Behind a child standing in a walker, a 50 mm webbing belt crosses the lower back and closes in a buckle. This pad lies between belt and back, and takes up to 500 N when the child leans on it. It has to swing aside with the belt to let the child in. Measured from the middle of the back, the buckle's near edge is 84 mm to the left. Two webbing keepers, 38 mm wide and 120 mm tall, are sewn to the pad upright, centred 42 mm to each side, and the belt runs under them at mid-height. Yearly need: 200.

The pad is a flat piece of 5 mm padded spacer fabric. It needs no formed shape, because the belt draws it to the back. Cutting it flat is the whole process.

It is 160 mm wide. Each side ends 80 mm from the middle, 4 mm short of the buckle, so the buckle can be worked without the pad bunching under it. The keepers' outer edges lie at 61 mm and so have fabric all round for their seams.

The main height is 147 mm, 27 mm more than the keepers, so both their ends can be sewn down on the fabric. At 500 N the mean over the whole pad is about 21 kPa, but fabric this soft hardly spreads the load above and below the 50 mm belt. Under the belt the back feels up to about 500 N / (160 mm × 50 mm) = 63 kPa, so the height serves the keepers and does little to ease the pressure. The corners have a 30 mm radius, because a square corner would curl and press when the belt is tight. The top edge rises another 12 mm in the middle.

The part in CadQuery (millimetres):

```python
"""Belt flap. The back pad; it is sewn to the webbing, and swings aside with it to let the child in."""

import cadquery as cq

BELT_T = 5
FLAP_W = 160
FLAP_R = 30
FLAP_Z = (725, 872)

flat, height, crown = FLAP_W / 2 - FLAP_R, FLAP_Z[1] - FLAP_Z[0], 12
top = (
    cq.Workplane("XY")
    .moveTo(-flat, height / 2)
    .threePointArc((0, height / 2 + crown), (flat, height / 2))
    .close()
    .extrude(BELT_T / 2, both=True)
)

result = (
    cq.Workplane("XY")
    .box(FLAP_W, height, BELT_T)
    .edges("|Z")
    .fillet(FLAP_R)
    .union(top)
)
```
